- The threaded filling opening of a drone's HDPE pesticide tank.
- Datum: the flat face of the tank, on the opening's axis; z outward.
- The hole in the tank is 104.7 mm; the wall is 3 mm thick.
- The cap has an M110 × 3 internal thread from z = 6.7 to 20.7. It is 118 mm across, and its skirt ends at z = 6.7. Shut, the underside of its flat seal is at z = 24.7.
- A basket strainer hangs inside: rim 99.6 mm across and 2 mm thick, basket 96 mm at the top.
- The cap's strap is 2 mm thick and its end lies at z = 4, under two 2.9 × 9.5 mm tapping screws at 12 mm either side, 73 mm forward of the axis; their heads seat at z = 6. The tank's face ends 59 mm forward and rounds away with a 12 mm radius. From 55 mm behind the axis it bends down by 8°.
- The joint to the tank must never leak or loosen.
- 1,000 a year.

A joint that never leaks or loosens is best welded, and HDPE welds to HDPE. That settles the material. The neck is injection moulded, because a rotationally moulded thread would be too rough for a cap that has to seal.

A 118 mm flange, 4 mm thick, is hot-plate welded to the tank's face, and a 3 mm spigot centres it in the hole. At the rear the tank's face bends away under the flange's edge, by 0.4 mm at most, so the weld must sink by more than that to close over the flange's whole width. The program draws the neck without stock for this: the flange and the lug must be moulded thicker underneath by as much as the weld sinks. Otherwise the rim would end below z = 24.6, short of the seal at 24.7, and a deep weld could set the strap's bosses on the tank before the flange has closed. The M110 × 3 thread is turned after moulding and before the weld, from z = 9 to 23.5, which leaves no parting line across it. The rim ends at z = 25, so it presses 0.3 mm into the cap's seal.

The bore is 100 mm at the bottom and widens slightly for draft. A ledge at z = 2, open to 97.2 mm, carries the strainer's rim and lets the basket through.

A lug reaches 80 mm forward for the strap. Its screw bosses go 4.5 mm below the tank's face, which is possible because the tank rounds away there.

The part in CadQuery (millimetres):

```python
"""Filler neck."""

import math
import cadquery as cq

NECK_D = 110
NECK_BORE = 100
NECK_H = 25
NECK_FLANGE = 4
NECK_HOLE = 104.7
STRAP_SCREWS = ((-12, -73), (12, -73))
STRAP_BOSS = 4.5


def tan(degrees):
    return math.tan(math.radians(degrees))


def tapered(length, width, radius, height, draft, origin):
    """A rounded block whose sides lean inward by the draft."""
    lean = height * tan(draft)
    bottom = cq.Sketch().rect(length, width).vertices().fillet(radius)
    top = cq.Sketch().rect(length - 2 * lean, width - 2 * lean).vertices().fillet(radius)
    return (
        cq.Workplane("XY", origin=origin)
        .placeSketch(bottom, top.moved(cq.Location(cq.Vector(0, 0, height))))
        .loft(ruled=True)
    )


def pin(places, d, z0, z1, draft=1):
    """Round bosses or core pins, d across at z0 and narrowing down to z1."""
    depth = z0 - z1
    cone = cq.Solid.makeCone(d / 2, d / 2 - depth * tan(draft), depth, cq.Vector(0, 0, 0), cq.Vector(0, 0, -1))
    return (
        cq.Workplane("XY", origin=(0, 0, z0))
        .pushPoints(places)
        .eachpoint(lambda loc: cone.moved(loc), useLocalCoordinates=True)
    )


def turned(profile):
    """Revolves a profile of (diameter, place along the axis)."""
    points = [(d / 2, s) for d, s in profile]
    return cq.Workplane("XZ").polyline(points).close().revolve(360, (0, 0, 0), (0, 1, 0))


SHOULDER_GAP = 0.3  # between a thread relief and a moulded shoulder
NECK_THREAD_FROM, NECK_LEDGE = NECK_FLANGE + 5, 2

neck = turned([(97, -3), (NECK_HOLE - 0.4, -3), (NECK_HOLE - 0.2, 0), (118, 0), (117.8, NECK_FLANGE), (NECK_D + 1.2, NECK_FLANGE), (NECK_D + 0.4, NECK_H),
               (NECK_BORE + 0.8, NECK_H), (NECK_BORE, NECK_LEDGE), (97.2, NECK_LEDGE)])
neck = neck.union(tapered(36, 27, 4, NECK_FLANGE, 1.5, (0, -66.5, 0)))  # lug for the strap
neck = neck.union(pin(STRAP_SCREWS, 6.5, 0, -STRAP_BOSS))
neck = neck.cut(pin(STRAP_SCREWS, 2.3, NECK_FLANGE, -STRAP_BOSS, 0.6))

neck = neck.cut(
    turned([(120, NECK_FLANGE + SHOULDER_GAP), (NECK_D - 4, NECK_FLANGE + SHOULDER_GAP), (NECK_D - 4, NECK_THREAD_FROM), (NECK_D, NECK_THREAD_FROM), (NECK_D, NECK_H - 1.5), (NECK_D - 3, NECK_H),
            (0, NECK_H), (0, NECK_H + 2), (120, NECK_H + 2)])
)

result = neck
```
